Three short cross shafts in a robot's wrist, each 10 mm across and turning at up to 4,400 rpm, need a housing that can be put into the fork from outside with shaft and bearings already in it. Distances run outward from the fork's middle plane. The fork's cheek lies from 33 to 48 mm and has a 44 mm bore, with four M3 threads on a 52 mm circle in its outer face. The shaft's two bearings are 10 × 19 × 5 mm, with their outer faces at 25 and 52 mm. At one of the three places the housing must also carry the inner ring of a 25 × 37 × 7 mm bearing, from 25 to 32 mm, which steadies the tool with about 650 N. That makes 120 a year.

All three places get the same part, so the 120 are all turned alike. It is a flanged sleeve 27 mm long, turned from C45 bar in two chuckings.

A body of 43.98 mm fits the cheek's bore, and a 60 mm flange, 4 mm thick, takes the four M3 screws. Each end has a 19.02 mm seat, 5 mm deep, for a bonded outer ring. The bearings' centres are thus 22 mm apart, as far as the length allows, and the 16.5 mm bore between the seats leaves a shoulder for each.

The inner end is a 25 mm nose, 7 mm long, for the larger bearing, which seats against a 28 mm shoulder. Only 3 mm of wall remains there between the two bearings. That is the reason for steel: the pressed ring and the 650 N must not distort the small bearing's seat.

CAD program (build123d, mm):

```python
"""Bearing plug."""

import math
from functools import cache
from build123d import *

CLEAR = {3: 3.4, 4: 4.5, 5: 5.5, 6: 6.6, 8: 9, 10: 11, 12: 13.5, 16: 17.5}
BEARINGS = {6800: (10, 19, 5), 6803: (17, 26, 5), 6805: (25, 37, 7), 6901: (12, 24, 6), 6902: (15, 28, 7), 6903: (17, 30, 7)}  # sealed, clearance C3
LEAD_IN = 0.5
BONDED = 0.02  # a bearing's outer ring slips into its seat and is held by retaining compound
CHEEK_IN = 33
CHEEK_OUT = 48
PLUG_D, PLUG_FLANGE_D, PLUG_PCD, PLUG_NOSE, PULLEY_Y = 44, 60, 52, 25, 52
DOWN = (Align.CENTER, Align.CENTER, Align.MAX)
CUT = Mode.SUBTRACT


def polar(r, angle):
    return r * math.cos(math.radians(angle)), r * math.sin(math.radians(angle))


def at(x, y, z, axis="+z", turn=0):
    """A place whose own z points along the axis."""
    z_dir = Vector(*[(axis[1] == a) * (1 if axis[0] == "+" else -1) for a in "xyz"])
    return Plane((x, y, z), (0, 1, 0) if axis[1] == "x" else (1, 0, 0), z_dir).location * Rot(0, 0, turn)


def spots(points, z=0, axis="+z"):
    return [at(x, y, z, axis) for x, y in points]


def around(pcd, angles, z=0, axis="+z"):
    return spots([polar(pcd / 2, a) for a in angles], z, axis)


def ring(pcd, count, z=0, axis="+z", start=None):
    """A bolt circle; it begins half a step from x unless told otherwise."""
    return around(pcd, [(180 / count if start is None else start) + k * 360 / count for k in range(count)], z, axis)


def corner_wire(points, cut):
    """A closed outline; a third number rounds that corner, or chamfers it if cut."""
    corners = []
    for before, here, after in zip(points[-1:] + points[:-1], points, points[1:] + points[:1]):
        p, size = Vector(here[:2]), here[2] if len(here) > 2 else 0
        a, b = (Vector(before[:2]) - p).normalized(), (Vector(after[:2]) - p).normalized()
        half = math.radians(a.get_angle(b)) / 2
        back = size if cut or not size else size / math.tan(half)
        middle = p + (a + b).normalized() * (size / math.sin(half) - size) if size and not cut else None
        corners.append((p + a * back, middle, p + b * back))
    edges = []
    for (start, middle, end), (following, _, _) in zip(corners, corners[1:] + corners[:1]):
        if (end - start).length > 1e-6:
            edges.append(Edge.make_line(start, end) if middle is None else Edge.make_three_point_arc(start, middle, end))
        if (following - end).length > 1e-6:
            edges.append(Edge.make_line(end, following))
    return Wire(edges)


def shape(points, plane=Plane.XY, cut=False):
    """A sketch with rounded corners, facing the way its plane does."""
    face = Face(corner_wire(list(points), cut))
    return (face if face.normal_at().Z > 0 else -face).moved(plane.location if isinstance(plane, Plane) else plane)


def turned(points, place=Location(), mode=Mode.ADD, cut=True):
    """Revolves (radius, z, chamfer) about the place's z; with cut=False the third number is a radius."""
    revolve(shape(points, place * Plane.XZ.location, cut), Axis(place), mode=mode)


def housing(number):
    """Diameter and depth of the seat for a bearing's outer ring."""
    return BEARINGS[number][1] + BONDED, BEARINGS[number][2]


def drilled(places, d, depth):
    with Locations(*places):
        Cylinder(d / 2, depth, align=DOWN, mode=CUT)


@cache
def make_bearing_plug():
    """Holds a cross shaft in two bearings; at one of the three places its nose also carries the larger bearing's inner ring."""
    (nose, _, nose_l), (outer, width) = BEARINGS[6805], housing(6800)
    with BuildPart() as plug:
        turned([(outer / 2, PLUG_NOSE, 0.3), (nose / 2, PLUG_NOSE, LEAD_IN), (nose / 2, PLUG_NOSE + nose_l), (14, PLUG_NOSE + nose_l), (14, CHEEK_IN), (PLUG_D / 2 - 0.01, CHEEK_IN, LEAD_IN),
                (PLUG_D / 2 - 0.01, CHEEK_OUT), (PLUG_FLANGE_D / 2, CHEEK_OUT), (PLUG_FLANGE_D / 2, PULLEY_Y, LEAD_IN), (outer / 2, PULLEY_Y, 0.3), (outer / 2, PULLEY_Y - width), (8.25, PULLEY_Y - width),
                (8.25, PLUG_NOSE + width), (outer / 2, PLUG_NOSE + width)])
        drilled(ring(PLUG_PCD, 4, PULLEY_Y), CLEAR[3], PULLEY_Y - CHEEK_OUT)
    return plug.part


result = make_bearing_plug()
```
